Four suction cups in a row pick up electrode sheets from 100 to 250 mm long, and this bar holds them. Each 11 mm cup hangs on an M6 stem, clamped between two thin nuts 10 across flats. The inner two cups stay 22 from the bar's middle. The outer two must move, out to 111 for the longest sheet. The bar hangs under a cross plate by two M4 screws from above, 8 to each side of the middle. Small sensor holders are screwed on top with M3, 46 to each side. A cup pushes with 2 N, or pulls with up to 7 N when it sticks to a table. The bar rides on a head that starts and stops all day, so mass counts. The machines use 360 a year.

The outer cups set the stiffness: 7 N, 103 mm out from the nearest screw. A bar of 6061, 236 x 14 x 8, does it. Even if its whole length were as weak as at the slots, with two webs of 3.75 mm, I = 7.5 x 8³ / 12 = 320 mm⁴ and the end gives 0.12 mm. The stress stays near 9 MPa.

The 14 mm width also gives the stem nuts a full seat. The slots are 6.5 wide and let the outer cups travel from 111 in to 62, which suits sheets down to 135 mm. On shorter ones these cups overhang and have to be capped; longer slots would run toward the sensor threads at 46.

All threads go through the 8 mm, so there are no blind holes to clean. Everything can be milled and drilled from above in one clamping, and the corners are rounded to 2.

CAD program (CadQuery, mm):

```python
"""Cup bar."""

import cadquery as cq

BAR = (236, 14, 8)
CUP_X, BAR_SLOT_FROM, STEM_HOLE = (22, 111), 62, 6.5
CROSS_SLOT_X = 8
LINK_X = 46


def both(a):
    return [(-a, 0), (a, 0)]


def bar_blank():
    """A bar with its slots and holes for four stems."""
    long, wide, thick = BAR
    return (
        cq.Workplane("XY")
        .box(long, wide, thick, centered=(True, True, False))
        .edges("|Z")
        .fillet(2)
        .faces(">Z")
        .workplane(origin=(0, 0, thick))
        .pushPoints(both((BAR_SLOT_FROM + CUP_X[1]) / 2))
        .slot2D(CUP_X[1] - BAR_SLOT_FROM + STEM_HOLE, STEM_HOLE)
        .cutThruAll()
        .pushPoints(both(CUP_X[0]))
        .hole(STEM_HOLE)
        .pushPoints(both(LINK_X))
        .hole(3)
    )


result = bar_blank().pushPoints(both(CROSS_SLOT_X)).hole(4)
```
